- Cover for the camera and radio of a palm-size quadcopter that often tumbles indoors; total mass 33 g.
- Datum: craft's middle at floor level, nose to -y, z up; mm.
- Sits on two flat seats at (±18.03, 0), z = 25.0, each with a 1.2 screw whose head is 3.1 across.
- Lens bezel, 10.5 across: front centre at (0, -17.2, 42.6), looking forward and 20 degrees up. It must see out.
- Behind it, 12 along the lens axis, stands a 12.5 square sensor board, 0.8 thick. The 1.3 g camera is only snapped in and must not jump out at 300 g.
- Propellers sweep 15.5 radius about (±23, ±23), with hubs up to z = 30.1. Keep 1 clear in plan.
- Wires inside reach z = 37 up to 10.5 from the middle line, and z = 44.6 at (2.4, -0.7).
- A 2.4 aerial neck leaves rearward on the middle line at z = 27.2, widening to 4.5 behind y = 20.3, from where it leans 16 degrees to the left (+x).
- Top no higher than z = 55.
- Quantity: 30,000 a year.

The propellers leave a cross-shaped space, so the canopy is a four-lobed dome, waisted to stay at least 1.5 mm outside their sweep. It is moulded in polypropylene, 0.7 mm thick, which gives when the craft lands upside down. The crown is at z = 47.7 mm.

Flat side lobes lie on the two seats. Recesses 4.2 mm wide at the floor clear the screw heads, over 1.4 mm holes.

The lens opening is 10.9 mm, 0.2 mm clear all round the bezel. At 300 g the camera pulls with 0.0013 x 9.81 x 300 = 3.8 N. A 0.6 mm rib in the crown therefore lies 0.1 mm above the sensor board. Its lower edge follows the lens axis, so it slides over the board as the canopy goes on.

The tail is cut off open at y = 22.8 mm for the aerial. This leaves the leaning aerial a little over 0.4 mm at the left edge of the opening. With the cut 1 mm further back, at y = 23.8 mm, it would touch that edge, by less than 0.1 mm.

The mould parts at the skirt. Its halves also meet in the leaning lens opening, so no slide is needed.

The part in CadQuery (millimetres):

```python
"""Canopy."""

import math
import cadquery as cq

DRAFT = math.tan(math.radians(1))
BOARD_HOLES = 25.5  # the 25.5 mm square of whoop flight boards
POST = BOARD_HOLES / math.sqrt(2)
SKIRT_Z = 25
CANOPY_WALL = 0.7
CANOPY = [
    (SKIRT_Z, [(4.9, -25.0), (6.7, -16.5), (10.3, -10.2), (16.8, -6.8), (20.2, -4.0), (20.2, 3.9), (16.6, 6.7), (9.4, 10.1), (5.1, 16.3), (4.2, 28.7)]),
    (27.5, [(4.8, -23.7), (6.6, -16.0), (10.1, -10.0), (16.2, -6.5), (19.2, -3.6), (19.2, 3.5), (16.0, 6.4), (9.0, 9.7), (5.0, 15.8), (4.1, 28.1)]),
    (30.3, [(4.7, -22.0), (6.4, -15.5), (9.5, -9.7), (14.7, -5.6), (17.5, -2.6), (17.5, 2.6), (14.5, 5.6), (8.3, 9.0), (4.3, 14.8), (2.7, 26.5)]),
    (31.6, [(4.6, -21.3), (6.3, -15.3), (9.0, -9.6), (12.2, -5.1), (13.8, -2.1), (13.8, 2.5), (12.0, 5.3), (7.7, 8.5), (3.9, 13.4), (2.2, 21.7)]),
    (35.5, [(4.9, -19.5), (6.3, -14.7), (8.5, -9.3), (11.3, -4.9), (12.8, -1.9), (12.8, 2.2), (10.9, 4.8), (6.9, 7.1), (3.6, 10.4), (2.0, 13.8)]),
    (41.1, [(5.3, -17.0), (6.5, -13.4), (8.0, -9.1), (10.0, -5.2), (11.3, -2.6), (11.3, 0.6), (9.6, 2.7), (6.2, 4.3), (3.3, 5.4), (1.3, 6.0)]),
    (45.9, [(4.3, -15.4), (5.7, -12.6), (6.7, -9.2), (7.4, -6.4), (7.6, -4.2), (7.3, -2.1), (6.3, -0.6), (4.6, 0.3), (2.7, 0.7), (0.9, 0.8)]),
    (47.7, [(2.0, -13.4), (3.6, -11.8), (4.1, -9.7), (4.2, -7.8), (4.0, -6.2), (3.7, -4.9), (3.1, -3.8), (2.4, -3.1), (1.5, -2.7), (0.5, -2.5)]),
    (47.7, [(0, -8)] * 10)]
LOBE = [(14, 6.9), (19, 5.9), (22.3, 3.8), (23.8, 0)]  # half of a flat side lobe
LOBE_Z, LOBE_ROUND, LOBE_BLEND = SKIRT_Z + CANOPY_WALL, 0.3, 0.5
SEAT_R, SEAT_DRAFT, SEAT_ROUND = 2.1, 2, 0.8
TAIL_Y, TAIL_LEAN = 22.8, 10  # far enough forward to clear the aerial, which leans to the left
LENS_HOLE_D, LENS_HOLE_DEPTH = 10.9, 5
SCREW_HOLE_D = 1.4
KEEPER_W, KEEPER_PLAY = 0.6, 0.1  # a rib in the crown lies over the sensor board and keeps the camera in its jaws
LENS_Y, LENS_Z, CAMERA_TILT = -17.2, 42.6, 20
HOLDER_FROM = 9
SENSOR_BOARD_AT, SENSOR_BOARD_W = 12, 12.5
LENS = cq.Plane.XY(origin=(0, LENS_Y, LENS_Z)).rotated((90 - CAMERA_TILT, 0, 0))
PCB = 0.8


def both_sides(half):
    return [*half, *((-x, y) for x, y in reversed(half))]


def blend(four, t):
    """A point of the smooth curve that four guide points steer, 0 <= t <= 1."""
    weights = ((1 - t) ** 3, 3 * t ** 3 - 6 * t * t + 4, -3 * t ** 3 + 3 * t * t + 3 * t + 1, t ** 3)
    return [sum(w * value for w, value in zip(weights, column)) / 6 for column in zip(*four)]


def steered(guides, t):
    """A point of the smooth curve from the first guide point to the last; t counts guide points."""
    guides = [[2 * a - b for a, b in zip(*guides[:2])], *guides, [2 * b - a for a, b in zip(*guides[-2:])]]
    first = min(max(math.floor(t), 0), len(guides) - 4)
    return blend(guides[first:first + 4], t - first)


def rib(start, end, width, low, high):
    """An upright wall between two points of the plan; it has its width at the bottom and widens upward."""
    a, b = cq.Vector(*start), cq.Vector(*end)
    top = width / 2 + DRAFT * (high - low)
    return (
        cq.Workplane(cq.Plane(a, cq.Vector(0, 0, 1).cross(b - a), b - a))
        .polyline([(-width / 2, low), (width / 2, low), (top, high), (-top, high)])
        .close()
        .extrude((b - a).Length)
    )


def canopy_point(around, up):
    """The canopy's skin: around counts guide points from the nose, up counts rows from the skirt."""
    ring = [blend([(*both_sides(half)[(math.floor(around) + k) % (2 * len(half))], z) for k in range(-1, 3)], around % 1) for z, half in CANOPY]
    return cq.Vector(*steered(ring, up))


def dome(inset=0.0):
    """The four-lobed dome, or with an inset the room inside it, which is open below the skirt."""
    count, rows, step = len(CANOPY[0][1]), len(CANOPY) - 1, 0.01
    last, sections = 3 * rows - 1, []
    levels = {0: SKIRT_Z - inset, last: CANOPY[-1][0] - inset}
    for k in range(last + 1):
        up, points = k / 3, []
        for around in (count - 0.5 + i / 2 for i in range(4 * count)):
            point = canopy_point(around, up)
            normal = (canopy_point(around + step, up) - canopy_point(around - step, up)).cross(canopy_point(around, up + step) - point).normalized()
            point = point - normal * inset
            points.append(cq.Vector(point.x, point.y, levels.get(k, point.z)))
        edge = cq.Edge.makeSpline(points, periodic=True, parameters=list(range(len(points) + 1)))
        sections.append(cq.Wire.assembleEdges([edge]))
    return cq.Workplane(obj=cq.Solid.makeLoft(sections))


def screw_seats(radius, floor):
    """The recesses in the two side lobes, open outward."""
    top_radius = radius + 10 * math.tan(math.radians(SEAT_DRAFT))
    seat = (
        cq.Workplane("XY", origin=(POST + 5, 0, floor))
        .slot2D(10 + 2 * radius, 2 * radius)
        .workplane(offset=10)
        .slot2D(10 + 2 * top_radius, 2 * top_radius)
        .loft(ruled=True)
    )
    return seat.union(seat.rotate((0, 0, 0), (0, 0, 1), 180))


def behind_tail():
    return (
        cq.Workplane("XY")
        .box(20, 20, 30, centered=(True, False, True))
        .rotate((0, 0, 0), (1, 0, 0), TAIL_LEAN)
        .translate((0, TAIL_Y, SKIRT_Z))
    )


def lens_opening():
    return cq.Workplane(LENS).circle(LENS_HOLE_D / 2).extrude(LENS_HOLE_DEPTH, both=True)


def side_lobes():
    edge = [*LOBE, *((x, -y) for x, y in LOBE[-2::-1])]
    other = [(-x, -y) for x, y in edge]
    return (
        cq.Workplane("XY", origin=(0, 0, SKIRT_Z))
        .spline(edge)
        .lineTo(*other[0])
        .spline(other[1:], includeCurrent=True)
        .close()
        .extrude(CANOPY_WALL)
        .faces(">Z")
        .edges("%BSPLINE")
        .fillet(LOBE_ROUND)
    )


def is_rim(edge):
    middle = edge.positionAt(0.5)
    return edge.geomType() == "BSPLINE" and abs(abs(middle.x) - POST) < 2 * SEAT_R and middle.z > LOBE_Z + 0.02


def is_on_lobe(edge):
    return all(abs(edge.positionAt(t).z - LOBE_Z) < 0.01 for t in (0, 0.5, 1))


def canopy_skin():
    skin = dome().union(side_lobes()).cut(screw_seats(SEAT_R, LOBE_Z))
    # the rim of each seat is rounded, then the dome is blended into the lobes
    skin = skin.edges().filter(is_rim).fillet(SEAT_ROUND)
    feet = skin.edges().filter(is_on_lobe).sort(lambda edge: abs(edge.positionAt(0.5).x))
    return feet[:-2].fillet(LOBE_BLEND).cut(behind_tail())


def on_camera(up, back):
    """(y, z) of a point above the lens axis and behind the lens's front."""
    point = LENS.toWorldCoords((0, up, -back))
    return point.y, point.z


def keeper_rib():
    """Its lower edge lies along the lens axis, so that it slides over the sensor board as the canopy goes on."""
    up, crown = SENSOR_BOARD_W / 2 + KEEPER_PLAY, CANOPY[-1][0]
    front, rear, ramp = on_camera(up, HOLDER_FROM), on_camera(up, SENSOR_BOARD_AT + PCB + 0.2), on_camera(up + 0.4, SENSOR_BOARD_AT + PCB + 0.8)
    return (
        cq.Workplane("YZ")
        .polyline([(front[0] - 1.5, crown), front, rear, ramp, (ramp[0] + 0.3, crown)])
        .close()
        .extrude(KEEPER_W, both=True)
        .intersect(rib((0, front[0] - 2), (0, ramp[0] + 1), KEEPER_W, low=rear[1] - 0.1, high=crown))
    )


def canopy_room():
    return (
        dome(CANOPY_WALL)
        .cut(screw_seats(SEAT_R + CANOPY_WALL - 0.05, SKIRT_Z - 1))
        .cut(keeper_rib())
    )


def make_canopy():
    screw_holes = (
        cq.Workplane("XY", origin=(0, 0, SKIRT_Z))
        .pushPoints([(POST, 0), (-POST, 0)])
        .circle(SCREW_HOLE_D / 2)
        .extrude(2, both=True)
    )
    return canopy_skin().cut(canopy_room()).cut(lens_opening()).cut(screw_holes)


result = make_canopy()
```
